A camera head nods ±30° on a yoke. This part is the axle. Distances are along it from the yoke's middle.

- Two flanged ball bearings, bore 8 mm, with outer faces at ±31 mm and inner rings 10.6 mm across. Their rings are bonded to the axle.
- Drive side: a pulley from 35 to 51 mm, bore 8, with its hub and set screw from 44 mm on.
- Both sides: a head bracket from 51 to 59 mm, bore 8.
- Pulley and brackets each have an M4 set screw, all pressing from the rear. Both brackets must stand at the same angle.
- The axle must not wander endwise towards the other side.
- Loads: 0.45 N m from the belt, and an 80 N shove on the head, shared by the brackets.
- It goes in from the drive side. 200 a year.

One through shaft lines up both bearings and both brackets, which two stub pins would leave to chance. It is turned from 303 stainless, which cuts well and needs no plating that would change the fit.

The shaft is 7.98 mm, so the bonding compound has 0.02 mm to fill. The shove puts 40 N on each bracket, 26.5 mm outside the bearing's middle: 1.06 N m, or 21 MPa in the shaft.

A collar 4 mm long fills the gap between the drive side's bearing and the pulley, and sets the axle endwise. At 10.4 mm it touches only the inner ring.

Each end has a flat 0.5 mm deep, from 44 mm to the tip. Both are milled in one set-up, so the brackets stand at the same angle, and the drive side's flat serves pulley and bracket together. The ends stop at 58.5 mm, half a millimetre inside the brackets' faces, where the cameras sit.

The model, in CadQuery:

```python
"""Tilt pin. One shaft through both bearings, with a flat at each end for the set screws of cheeks and pulley."""

import cadquery as cq

LEAD_IN = 0.5
BOND_PLAY = 0.02  # of a shaft or bush that is bonded in its seat
TILT_BEARING = (8, 16, 5)
YOKE_HALF = 30
TILT_FLANGE = (18, 1)  # of an F688 bearing
PIN_X = YOKE_HALF + TILT_FLANGE[1]
PIN_COLLAR = 4
CHEEK_X = 51
CHEEK_T = 8
PIN_FLAT = TILT_BEARING[0] / 2 - 0.5
GT2 = (2, 6, 0.25, 0.38, 0.7, 1.0)
PULLEYS = {"Tilt pulley": (GT2, 64, 8, 20, 7, 4)}


def block(x0, x1, y0, y1, z0, z1):
    return cq.Workplane("XY", origin=(x0, y0, z0)).box(x1 - x0, y1 - y0, z1 - z0, centered=False)


def spun(points):
    """Half a section, as (radius, z), turned about z."""
    return cq.Workplane("XZ").polyline(points).close().revolve(360, (0, 0), (0, 1))


PIN_END, PIN_FLAT_FROM, PIN_COLLAR_D = CHEEK_X + CHEEK_T - 0.5, CHEEK_X - PULLEYS["Tilt pulley"][4], 10.4


def tilt_pin_profile():
    """z = 0 is the middle of the yoke; the collar lies on the bearing of the driven side."""
    r, collar = (TILT_BEARING[0] - BOND_PLAY) / 2, PIN_COLLAR_D / 2
    return [
        (r - LEAD_IN, -PIN_END),
        (r, LEAD_IN - PIN_END),
        (r, PIN_X),
        (collar, PIN_X),
        (collar, PIN_X + PIN_COLLAR),
        (r, PIN_X + PIN_COLLAR),
        (r, PIN_END - LEAD_IN),
        (r - LEAD_IN, PIN_END),
    ]


pin = (
    spun([(0, -PIN_END), *tilt_pin_profile(), (0, PIN_END)])
    .cut(block(PIN_FLAT, 6, -5, 5, PIN_FLAT_FROM, PIN_END))
    .cut(block(PIN_FLAT, 6, -5, 5, -PIN_END, -PIN_FLAT_FROM))
)

result = pin
```
